The front part of a serving robot's round lower body. Heights are from the floor, angles from straight ahead, radii from the robot's centre.

- It continues a rear shell: outer radius 250.5 at height 35, leaning in 0.6 degrees, top at 226. They meet 125 mm behind centre.
- It rests on a steel plate whose top is at 216.8, held by M3 screws at radius 230, at ±50 and ±110 degrees.
- A top cover with a foam seal fits inside its rim, at radius 241.
- A bumper, 33 to 55 high, moves in under its front edge, back to 117 mm ahead of centre.
- A depth camera looks forward and up, 40 degrees from vertical, through a 62 × 22 window centred 229 ahead of centre and 212 high. Nothing may stand out there.
- Oval sonar units, 44 × 20, sit at ±33 degrees, 110 high.
- Side trims hook into 10 mm holes at ±70 degrees, 180 high, pointing along ±101 degrees.
- Wiped daily. 2,000 a year.

At 2,000 a year a moulded ABS shell suits this shape, with 3 mm walls. The body's lean of 0.6 degrees serves as draft, and the rear joint leans by the same angle so that its ends release too.

A ledge inside the rim lies on the steel plate and takes the four screws from above, so none shows on the outside. It is left out where the camera's recess passes.

The camera sits behind a faceted scoop cut into the rim, which widens from 84 mm at its foot to 130 mm at the top. Its mouth is rounded by 2 mm. A band along the front rim is set back 0.6 mm and dips under the scoop.

The sonar openings run straight fore and aft, although they sit at 33 degrees, so that slides at the front of the mould can form them. The trims' hook holes point another way and are drilled afterwards.

The lower edge is notched up to 56 mm for the bumper. The gate sits just above it.

The model, in FreeCAD:

```python
"""Lower front shell."""

import math
import FreeCAD as App
import Part
from FreeCAD import Vector

DRUM_R = 250
WALL = 3
DRUM_DRAFT = 0.6
SHELL_Z0, SHELL_Z1 = 35, 226
SHELL_R0 = DRUM_R + 0.5
RIM_R = 241
LEDGE_R = 222
LEDGE_SCREW_R = 230
LEDGE_SCREWS = (50, 110, -110, -50)  # degrees from the front
SPLIT_Y = 125
BROW_Z, BROW_DIP_Z, BROW_STEP = 210, 182, 0.6
RECESS_Z, RECESS_Y, RECESS_TILT = 201, -213, 40
RECESS_HALF_LOW, RECESS_HALF_TOP, RECESS_BLEND = 42, 65, 2
EYE_Z, EYE_W, EYE_H = 212.5, 62, 22
SONAR_ANGLE, SONAR_Z, SONAR_W, SONAR_H = 33, 110, 44, 20
TRIM_ANGLE = 101
HOOK_X = 130
HOOK_HOLE = 10
HOOK_ZS = {"lower": 180, "upper": 288}
BUMPER_Z1 = 55
NOTCH_Y, NOTCH_Z = -117, BUMPER_Z1 + 1
BASE_Z = 102  # the height of a 75 mm caster
BASE_T = 4.76
PLATE_T = 3.04
POST_L = 107
LOOSE_M3 = 4  # with room for the scatter of moulded, bent and laser-cut pieces
BASE_TOP = BASE_Z + BASE_T
SUPPORT_Z = BASE_TOP + POST_L
SUPPORT_TOP = SUPPORT_Z + PLATE_T
EYE = App.Placement(Vector(0, RECESS_Y - (SHELL_Z1 - EYE_Z) / math.tan(math.radians(RECESS_TILT)), EYE_Z),
                    App.Rotation(Vector(1, 0, 0), RECESS_TILT))
UP = Vector(0, 0, 1)
REAR = Vector(0, 1, 0)
FAR = 1200


def tan(degrees):
    return math.tan(math.radians(degrees))


def polar(r, degrees, z=0):
    """A point at an angle from the front, toward the left side."""
    return Vector(r * math.sin(math.radians(degrees)), -r * math.cos(math.radians(degrees)), z)


def at(place, *point):
    return place.multVec(Vector(*point))


def facing_front(point):
    """A plane across the robot that looks to the front: its x is x, its y is z."""
    return App.Placement(point, App.Rotation(Vector(1, 0, 0), 90))


def facing_side(x):
    """A plane along the robot: its x is y, its y is z."""
    return App.Placement(Vector(x, 0, 0), App.Rotation(Vector(1, 1, 1), 120))


def shell_r(z):
    return SHELL_R0 - (z - SHELL_Z0) * tan(DRUM_DRAFT)


def outline(corners, place):
    """Straight lines through corners (x, y) or (x, y, radius) on the plane of a place."""
    points, spans = [at(place, c[0], c[1], 0) for c in corners], []
    for k, corner in enumerate(corners):
        here = points[k]
        if len(corner) == 2:
            spans.append((here, None, here))
            continue
        back, on = (points[k - 1] - here).normalize(), (points[(k + 1) % len(points)] - here).normalize()
        half = math.acos(back.dot(on)) / 2
        reach = corner[2] / math.tan(half)
        middle = here + (back + on).normalize() * (corner[2] * (1 / math.sin(half) - 1))
        spans.append((here + back * reach, middle, here + on * reach))
    edges = []
    for k, (start, middle, end) in enumerate(spans):
        if middle is not None:
            edges.append(Part.Arc(start, middle, end).toShape())
        following = spans[(k + 1) % len(spans)][0]
        if (following - end).Length > 1e-6:
            edges.append(Part.LineSegment(end, following).toShape())
    return Part.Wire(edges)


def shape(corners, place):
    return Part.Face(outline(corners, place))


def mirrored(half):
    """Corners of a figure that is symmetric about x = 0, from those of its right half."""
    return [*half, *((-c[0], *c[1:]) for c in reversed(half))]


def turned(corners):
    """A solid of revolution about z, from corners (r, z)."""
    return shape(corners, facing_side(0)).revolve(Vector(0, 0, 0), UP, 360)


def sideways(corners, width=2 * FAR):
    """A side profile of corners (y, z), drawn out along x to both sides."""
    return shape(corners, facing_side(-width / 2)).extrude(Vector(width, 0, 0))


def block(x0, x1, y0, y1, z0, z1):
    return Part.makeBox(x1 - x0, y1 - y0, z1 - z0, Vector(x0, y0, z0))


def pin(point, way, d, length):
    """A cylinder from a point along a way."""
    return Part.makeCylinder(d / 2, length, point, way)


def oblong(w, h, r, place):
    return outline(mirrored([(w / 2, -h / 2, r), (w / 2, h / 2, r)]), place)


def tapered(place, w, h, r, z0, z1, draft):
    """A rounded oblong of w by h on the plane, which widens along the plane's normal."""
    sections = []
    for z in (z0, z1):
        g = z * tan(draft)
        sections.append(oblong(w + 2 * g, h + 2 * g, r + g, App.Placement(at(place, 0, 0, z), place.Rotation)))
    return Part.makeLoft(sections, True, True)


def beyond(place):
    """All that lies on the +z side of a place."""
    return block(-FAR, FAR, -FAR, FAR, 0, FAR).transformed(place.toMatrix())


def drum(inset=0.0, z1=400):
    """The shell's drafted drum, filled."""
    return Part.makeCone(shell_r(0) - inset, shell_r(z1) - inset, z1)


def camera_recess(grow=0.0):
    """The faceted scoop in the front rim."""
    spread = (RECESS_HALF_TOP - RECESS_HALF_LOW) / (SHELL_Z1 - RECESS_Z)
    half = lambda z: RECESS_HALF_LOW + (z - RECESS_Z) * spread + grow * math.hypot(1, spread)
    low, high = RECESS_Z - grow, SHELL_Z1 + 10
    profile = shape(mirrored([(half(low), low, 7 + grow), (half(high), high)]), facing_front(Vector(0, -200, 0)))
    scoop = profile.extrude(Vector(0, -70, 0))
    return scoop.common(beyond(App.Placement(at(EYE, 0, 0, -grow), EYE.Rotation)))


def under_recess(r):
    """The ledge is left out where the scoop overhangs it."""
    return block(-RECESS_HALF_TOP - 5, RECESS_HALF_TOP + 5, -FAR, -150, 0, SHELL_Z1).common(pin(Vector(0, 0, 0), UP, 2 * r, FAR))


def camera_opening():
    return tapered(App.Placement(EYE.Base, App.Rotation()), EYE_W, EYE_H * math.cos(math.radians(RECESS_TILT)), 3, -16, 12, 2)


def sonar_opening(side, out=22):
    """It runs along y, the way of the mould's front slides."""
    place = facing_front(polar(shell_r(SONAR_Z) + 0.5 - WALL, side * SONAR_ANGLE, SONAR_Z))
    narrowing = math.cos(math.radians(SONAR_ANGLE))
    return tapered(place, (SONAR_W + 1.6) * narrowing, SONAR_H + 0.7, (SONAR_H / 2 + 0.3) * narrowing, -18, out, 0.6)


def bumper_notch():
    return sideways([(-300, 20), (NOTCH_Y + 2, 20), (NOTCH_Y, NOTCH_Z), (-300, NOTCH_Z)])


def hook_holes(level, rear):
    """Where the trims' hooks enter the front or the rear shell: a point outside it, and the way in."""
    turns = [App.Rotation(UP, side * TRIM_ANGLE) for side in (1, -1)]
    holes = [(at(turn, x, -math.sqrt((DRUM_R + 3) ** 2 - x * x), HOOK_ZS[level]), turn.multVec(REAR)) for turn in turns for x in (-HOOK_X, HOOK_X)]
    return [(point, way) for point, way in holes if (point.y > 0) == rear]


def hook_bores(level, rear):
    return [pin(point, way, HOOK_HOLE, 14) for point, way in hook_holes(level, rear)]


def lower_ring(ledge_r):
    """The drum's wall, with a ledge inside its rim that lies on the support plate."""
    top, under = SHELL_Z1, SHELL_Z1 - WALL
    ring = turned([(SHELL_R0, SHELL_Z0), (shell_r(top), top, 1.5), (RIM_R, top), (RIM_R - 0.3, SUPPORT_TOP + WALL), (ledge_r, SUPPORT_TOP + WALL),
                   (ledge_r, SUPPORT_TOP), (RIM_R + 2, SUPPORT_TOP), (RIM_R + 2.3, under), (shell_r(under) - WALL, under), (SHELL_R0 - WALL, SHELL_Z0)])
    return ring.cut([pin(polar(LEDGE_SCREW_R, a, SUPPORT_TOP - 1), UP, LOOSE_M3, WALL + 2) for a in LEDGE_SCREWS])


def behind_split():
    """The joint leans, which gives both shells' ends their draft."""
    return sideways([(SPLIT_Y, SHELL_Z0), (400, SHELL_Z0), (400, 300), (SPLIT_Y - (300 - SHELL_Z0) * tan(DRUM_DRAFT), 300)])


def middle_of(edge):
    return edge.valueAt(edge.getParameterByLength(edge.Length / 2))


drilled = True

brow = mirrored([(RECESS_HALF_LOW + 6, BROW_DIP_Z, 14), (RECESS_HALF_TOP + 8, BROW_Z, 8), (200, BROW_Z), (200, SHELL_Z1 + 5)])
shell = lower_ring(LEDGE_R)
shell = shell.cut([behind_split(), under_recess(RIM_R + 0.2)]).removeSplitter()
shell = shell.fuse(camera_recess(WALL).common(drum(WALL / 2, SHELL_Z1))).removeSplitter()
shell = shell.cut(camera_recess()).removeSplitter()
shell = shell.cut(camera_opening()).removeSplitter()
# The brow: a band along the front rim that is set back a little and dips under the camera
band = shape(brow, facing_front(Vector(0, -168, 0))).extrude(Vector(0, -100, 0))
shell = shell.cut(band.cut(drum(BROW_STEP))).removeSplitter()
mouth = []
for e in shell.Edges:
    p = middle_of(e)
    if (abs(p.x) < RECESS_HALF_TOP and RECESS_Z - 1 < p.z < SHELL_Z1 - WALL
            and abs(math.hypot(p.x, p.y) - shell_r(p.z) + BROW_STEP) < 0.02):
        mouth.append(e)
shell = shell.makeFillet(RECESS_BLEND, mouth)
shell = shell.cut([bumper_notch(), sonar_opening(1), sonar_opening(-1)]).removeSplitter()
if drilled:
    shell = shell.cut(hook_bores("lower", rear=False)).removeSplitter()

result = shell
Part.show(result)
```
